We need the rear end of a tap-off box, which also straddles the busbar trunking that the box plugs onto. Heights count from the underside of the box floor, depths inward from this wall's outer face.

The box channel is 180 mm wide inside and 91.5 high. Its floor starts at depth 1.5, and its lower corners are notched to depth 8.5. The trunking is 150 mm wide with its top at height -5; the box must stop on it and have less than 1 mm of sideways play on each side while cords tug with 80 N. A plastic guide blade reaches down to -52 and mustn't take the weight when the box is put down.

The lid turns on 4 mm rivets at depth 8, height 41. Its gasket lands at height 91.5, over the first 8 mm of depth. It swings down over this wall, so no cables enter here. A lid stop 61.5 mm wide is fixed outside, from height 0 to 70. Quantity: 4,000 a year.

This wall closes the box, stops it on the trunking and carries the lid's pivots. I laser-cut it from 1.5 mm galvanised steel and fold three flanges, since 4,000 a year doesn't pay for a die.

The side flanges are 16 mm deep and lie inside the channel, where they are spot-welded and take the 4.1 mm pivot holes. The middle of the lower edge lies 5 mm below the floor, so it meets the trunking's top. On both sides of it the sheet runs on as angled legs. They stand 151.6 mm apart, which leaves 0.8 mm a side, and open by a further 3 mm a side at their ends to find the trunking. They reach 53 mm down, 1 mm past the blade, so the box rests on them and not on the plastic. Below the floor their flanges narrow to 8 mm to pass the notches.

The top flange gives the gasket its seat. It is 25.5 mm deep and has a slot of 13.5 x 6.5 mm, inboard of the gasket. Between it and the side flanges the folds leave an opening of 3 x 3 mm at each top corner, which is filled with sealer after welding.

The part in build123d (millimetres):

```python
"""Rear wall. Without knockouts, since the lid swings down over it."""

from functools import cache
from build123d import *

DRAFT = 0.6
SIDES = (-1, 1)
HALF_W = 75
HALF_H = 31
SHEET = 1
BOX_Z = 36
BODY_Y = 91
BODY_H = 91.5
END_X, END_T, END_FLANGE, LEG_GAP, LEG_FLANGE, LEG_L = (-34, 278), 1.5, 16, 2 * HALF_W + 1.6, 8, 53
KNOCKOUT_D = 32.4
KNOCKOUT_SHEAR = 0.7
KNOCKOUT_Y = 62
KNOCKOUT_Z = 29
PIVOT_X = 270
PIVOT_Z = 41
LOCK_X = -17
LOCK_D = 10
LOCK_SHANK = 4
TONGUE_Y = 2.5
PIVOT_D = 4


def pad(length, width, z0, z1, at=((0, 0),), r=0, mode=Mode.ADD, taper=DRAFT):
    """A moulded block or pocket that narrows from z0 to z1; round if it has no width."""
    foot = Plane((0, 0, z0), (1, 0, 0), (0, 0, z1 - z0))
    with BuildPart() as block:
        with BuildSketch(foot):
            if not width:
                Circle(length / 2)
            elif r:
                RectangleRounded(length, width, r)
            else:
                Rectangle(length, width)
        extrude(amount=abs(z1 - z0))
        if taper:
            draft(block.faces().filter_by(Axis.Z, reverse=True), foot, taper)
    with Locations(*at):
        add(block.part, mode=mode)


def cut(length, width, z0, z1, at=((0, 0),), r=0, taper=0):
    """A hole or window from z0 to z1."""
    pad(length, width, z0, z1, at, r, Mode.SUBTRACT, taper)


def strip(points, t, r):
    """The section of a bent sheet along its middle line, with the inside radius r."""
    points, normal = [Vector(p) for p in points], Vector(0, 0, t / 2)
    with BuildSketch() as section:
        with BuildLine():
            for line in (points, points[::-1]):  # out along one face, back along the other
                ways = [(b - a).normalized() for a, b in zip(line, line[1:])]
                last = line[0] + ways[0].cross(normal)
                for corner, a, b in zip(line[1:], ways, ways[1:]):
                    setback = (r + t / 2) * (a - b).length / (a + b).length
                    flat = Line(last, corner - a * setback + a.cross(normal))
                    last = corner + b * setback + b.cross(normal)
                    TangentArc(flat @ 1, last, tangent=a)
                Polyline(last, line[-1] + ways[-1].cross(normal), line[-1] - ways[-1].cross(normal))
        make_face()
    return section.sketch


def knockouts(plane, places, d, t):
    """Discs sheared part of the way in from the outer face."""
    for level, mode in ((0, Mode.SUBTRACT), (-t, Mode.ADD)):
        with BuildSketch(plane.offset(level)) as discs:
            with Locations(*places):
                Circle(d / 2)
        extrude(discs.sketch, -KNOCKOUT_SHEAR * t, mode=mode)


@cache
def make_end_wall(formed=True):
    """Outer face on x = 0. The legs straddle the trunking and guard the guide blade."""
    half, x = BODY_Y - SHEET, END_T / 2
    y, z, lock = half - END_T / 2, BODY_H - END_T / 2, LOCK_X - END_X[0]
    with BuildPart() as part:
        sides = strip([(END_FLANGE, -y), (x, -y), (x, y), (END_FLANGE, y)], END_T, END_T)
        extrude(Plane.XY.offset(-LEG_L) * sides, LEG_L + BODY_H - 2 * END_T, dir=(0, 0, 1))
        cut(2 * END_FLANGE, LEG_GAP, -LEG_L, HALF_H - BOX_Z)
        cut(2 * END_FLANGE, LEG_GAP + 6, -LEG_L, 6 - LEG_L, taper=30)  # lead-in
        cut(2 * (END_FLANGE - LEG_FLANGE), 2 * BODY_Y, -LEG_L, 3, [(END_FLANGE, 0)])
        extrude(Plane.XZ * strip([(x, HALF_H - BOX_Z), (x, z), (lock + 8.5, z)], END_T, END_T), half - 2 * END_T, both=True)
        cut(LOCK_D + TONGUE_Y + 1, LOCK_SHANK + 2.5, BODY_H - END_T, BODY_H, [(lock - TONGUE_Y / 2, 0)])  # keyhole of the lid lock at the box's front end; unused in this wall
        with Locations(Pos(END_X[1] - PIVOT_X, 0, PIVOT_Z) * Rot(90, 0, 0)):
            Hole(PIVOT_D / 2 + 0.05)
        if formed:
            knockouts(Plane((0, 0, KNOCKOUT_Z), (0, 1, 0), (-1, 0, 0)), [(KNOCKOUT_Y * s, 0) for s in SIDES], KNOCKOUT_D, END_T)
    return part.part


result = make_end_wall(formed=False)
```
